The outer shell of a walking robot's left thigh hides a drive, a plate and a moving rod. From the hip joint's centre, with x outward, y back and z up, the knee axis is at z = -290. The plate's face is at x = 65, with M3 threads at (y, z) = (-12, -70), (-2, -212) and (4, -243). Beside it the rod's pin heads swing out to x = 74.3. Two coloured trims are bonded to the shell: one fills the space out to x = 72.5 above z = -66, the other out to x = 65 below z = -260. The inner shell meets this one at x = 64 above z = -84, and the line then sweeps in to x = -8 at z = -168. The lower leg is 102 wide where it folds back by 130° between the thigh's cheeks, and up to 146 elsewhere. Loads are knocks and handling; 50 a year.

This is one long shell, about 400 mm from end to end, with a 2.5 mm wall. I print it in PA12 and paint it, since 50 a year don't justify a mould. It is longer than our printer's room, so it is laid out leaning by 22°, as it will be built; splitting it would put a joint across the most visible side of the leg.

The skin bulges to 85 mm from the middle, which clears the rod's pin heads. Three 9 mm posts reach in to the plate, with wells for M3 screws. The edges for the trims stand back by a bond line of 0.15. Round the knee I cut away everything within 53 mm of the middle, with a notch high up the back, so that the calf folds in with 2 mm to spare on each side.

CAD program (CadQuery, mm):

```python
"""Left thigh outer."""

import math
import cadquery as cq

THIGH = 290
CLEAR = {2: 2.4, 2.5: 2.9, 3: 3.4, 4: 4.5, 5: 5.5, 6: 6.6, 8: 9}
SINK = {2: 4.4, 2.5: 5, 3: 6, 4: 7.5, 5: 9.5, 6: 11, 8: 14}  # counterbore
WALL = 2.5
SEAM = 0.6
BOND = 0.15
HIP_PLATE = 65
HIP_CLEAR = 91
THIGH_COVER_SCREWS = [(-12, -70), (-2, -212), (4, -243)]
THIGH_SLANT = 22
THIGH_SKIN = ((-56, 83, -56, 56, (4, 5)), (20, 85, -60, 58, (4, 5)), (90, 84, -66, 61, (4, 5.5)), (150, 81, -66, 61, (4.1, 6)),
              (220, 77, -59, 55, (4.2, 6)), (THIGH + 52, 74, -52, 52, (5, 5)))
DOWN = cq.Plane((0, 0, 0), (0, 0, -1), (0, 1, 0))
FAR = 500


def polar(r, angle, about=(0, 0)):
    return about[0] + r * math.cos(math.radians(angle)), about[1] + r * math.sin(math.radians(angle))


def outline(work, *corners):
    """A polygon through corners (u, v), or (u, v, radius) where it is rounded. The first corner is sharp."""
    points = [cq.Vector(*c[:2]) for c in corners]
    work = work.moveTo(*corners[0])
    for k, corner in enumerate(corners[1:], 1):
        if len(corner) == 2:
            work = work.lineTo(*corner)
            continue
        p, r = points[k], corner[2]
        a, b = (points[k - 1] - p).normalized(), (points[(k + 1) % len(points)] - p).normalized()
        half = math.acos(a.dot(b)) / 2
        start, end = p + a * (r / math.tan(half)), p + b * (r / math.tan(half))
        middle = p + (a + b).normalized() * (r / math.sin(half) - r)
        work = work.lineTo(start.x, start.y).threePointArc((middle.x, middle.y), (end.x, end.y))
    return work.close()


def rods(points, d, start, end):
    return cq.Workplane("YZ", origin=(start, 0, 0)).pushPoints(points).circle(d / 2).extrude(end - start)


def screw_wells(points, foot, outside, d=3):
    """What a cover's post loses to its screw: the head sits 2 above the post's foot."""
    return rods(points, CLEAR[d], foot - 1, outside).union(rods(points, SINK[d] + 0.2, foot + 2, outside))


def section(x, half, low, high, n_low, n_high):
    """The outline across x. A fullness of 2 is an ellipse, 6 nearly a rectangle."""
    mid, edges, count = (low + high) / 2, [], 14
    for rise, n in ((high - mid, n_high), (low - mid, n_low)):
        turns = [k * math.pi / 200 for k in range(201)]
        fine = [(half * math.copysign(abs(round(math.cos(t), 9)) ** (2 / n), math.cos(t)), mid + rise * abs(round(math.sin(t), 9)) ** (2 / n)) for t in turns]
        run = [0]
        for a, b in zip(fine, fine[1:]):
            run.append(run[-1] + math.dist(a, b))
        points = []
        for k in range(count + 1):
            s = run[-1] * k / count
            i = min(sum(r <= s for r in run) - 1, len(run) - 2)
            points.append(cq.Vector(x, *(a + (b - a) * (s - run[i]) / (run[i + 1] - run[i]) for a, b in zip(fine[i], fine[i + 1]))))
        ways = [cq.Vector(0, 0, way * math.copysign(run[-1] / count, rise)) for way in (1, -1)]
        edges.append(cq.Edge.makeSpline(points, tangents=ways, parameters=list(range(count + 1)), scale=False))
    return cq.Wire.assembleEdges(edges)


def closing(row, depth):
    """Rows that round an end off over depth, as a barrel across the width."""
    x, half, low, high, *n = row
    mid = (low + high) / 2
    return [(x + depth * (1 - math.sqrt(1 - f * f)), half, mid + (low - mid) * f, mid + (high - mid) * f, *n)
            for f in (0.14, 0.28, 0.42, 0.56, 0.7, 0.8, 0.88, 0.94, 0.98, 1)]


def even(rows):
    """Rows at even steps, on curves that pass through the given ones and never overshoot them."""
    steps = [math.hypot(b[0] - a[0], max(abs(v - u) for u, v in zip(a[1:4], b[1:4]))) for a, b in zip(rows, rows[1:])]
    rates = [[(v - u) / h for u, v in zip(a, b)] for a, b, h in zip(rows, rows[1:], steps)]
    slopes = [rates[0], *([2 * p * q / (p + q) if p * q > 0 else 0 for p, q in zip(a, b)] for a, b in zip(rates, rates[1:])), rates[-1]]
    out, count = [], min(2 * len(rows) + 2, 26)
    for i in range(count):
        s, k = i * sum(steps) / (count - 1), 0
        while k < len(steps) - 1 and s > steps[k]:
            s, k = s - steps[k], k + 1
        t, h = s / steps[k], steps[k]
        out.append([(1 + 2 * t) * (1 - t) ** 2 * a + t * (1 - t) ** 2 * h * p + t * t * (3 - 2 * t) * b + t * t * (t - 1) * h * q
                    for a, b, p, q in zip(rows[k], rows[k + 1], slopes[k], slopes[k + 1])])
    return out


def body(rows, inset, at):
    """A smooth solid along x through rows, its surface moved in by inset and its ends rounded as barrels."""
    rows = [(*r[:4], *r[4]) for r in rows]
    for way in (1, -1):
        first, *rest = rows[::way]
        rows = (closing(first, way * (first[3] - first[2]) / 2) + rest)[::way]
    rows, moved = even(rows), []
    for k, (x, half, low, high, *n) in enumerate(rows):
        a, b = rows[max(k - 1, 0)], rows[min(k + 1, len(rows) - 1)]
        dx, dw, dh = b[0] - a[0], b[1] - a[1], (b[3] - b[2] - a[3] + a[2]) / 2
        along = inset * dh / math.hypot(dx, dh)  # each row steps along the surface's normal, and narrows to suit its own slope
        across = lambda d: (inset * math.hypot(dx, d) - along * d) / dx
        moved.append([x + along, half - across(dw), low + across(a[2] - b[2]), high - across(b[3] - a[3]), *n])
    return cq.Workplane(obj=cq.Solid.makeLoft([section(*r) for r in moved]).moved(cq.Location(at)))


KNEE_HALF, KNEE_FOLD = 51, 130
THIGH_SEAM = ((64, 80), (64, -84, 40), (22, -128, 50), (-8, -168, 60), (-12, -400))


def half_field(seam):
    """All on the outer side of a seam that runs down the front."""
    corners = [(x + SEAM / 2, *rest) for x, *rest in seam]
    return outline(cq.Workplane("XZ", origin=(0, FAR, 0)), *corners, (200, -400), (200, 80)).extrude(2 * FAR)


def thigh(inset):
    return body(THIGH_SKIN, inset, DOWN)


def hip_room():
    low, high = -HIP_CLEAR - 2, 200
    sides = cq.Workplane("XY", origin=(0, 0, (low + high) / 2)).box(124, 2 * FAR, high - low).edges("|Y").fillet(30)
    return cq.Workplane("YZ", origin=(-63, 0, 30)).slot2D(60 + 2 * HIP_CLEAR, 2 * HIP_CLEAR, 90).extrude(126).intersect(sides)


def knee_room():
    calf = polar(62, KNEE_FOLD, polar(170, KNEE_FOLD - 90, (0, -THIGH)))
    return outline(
        cq.Workplane("YZ", origin=(-KNEE_HALF - 2, 0, 0)),
        (-90, -THIGH - 70), (120, -THIGH - 70), (120, calf[1]), calf, (-18, 66 - THIGH, 40), (-90, 2 - THIGH),
    ).extrude(2 * (KNEE_HALF + 2))


def thigh_wall():
    """A wall between two bodies, with posts left standing inside it, less its openings."""
    posts = rods(THIGH_COVER_SCREWS, 9, HIP_PLATE, FAR)
    return (
        thigh(0)
        .cut(thigh(WALL).cut(posts))
        .cut(hip_room())
        .cut(knee_room())
        .cut(screw_wells(THIGH_COVER_SCREWS, HIP_PLATE, 120))
    )


def hip_rim(grow=0):
    return cq.Workplane("XY", origin=(59, -FAR, -66 - grow)).box(13.5 + grow, 2 * FAR, 156 + grow, centered=False)


def knee_rim(grow=0):
    return cq.Workplane("XY", origin=(40, -FAR, -400)).box(25 + grow, 2 * FAR, 430 - THIGH + grow, centered=False)


def aslant(shell):
    """A thigh's shell is longer than the printer's room, and is drawn as it leans there."""
    return shell.rotate((0, 0, 0), (1, 0, 0), THIGH_SLANT)


def make_left_thigh_outer():
    cover = thigh_wall().intersect(half_field(THIGH_SEAM)).cut(hip_rim(BOND)).cut(knee_rim(BOND))
    return aslant(cover)


result = make_left_thigh_outer()
```
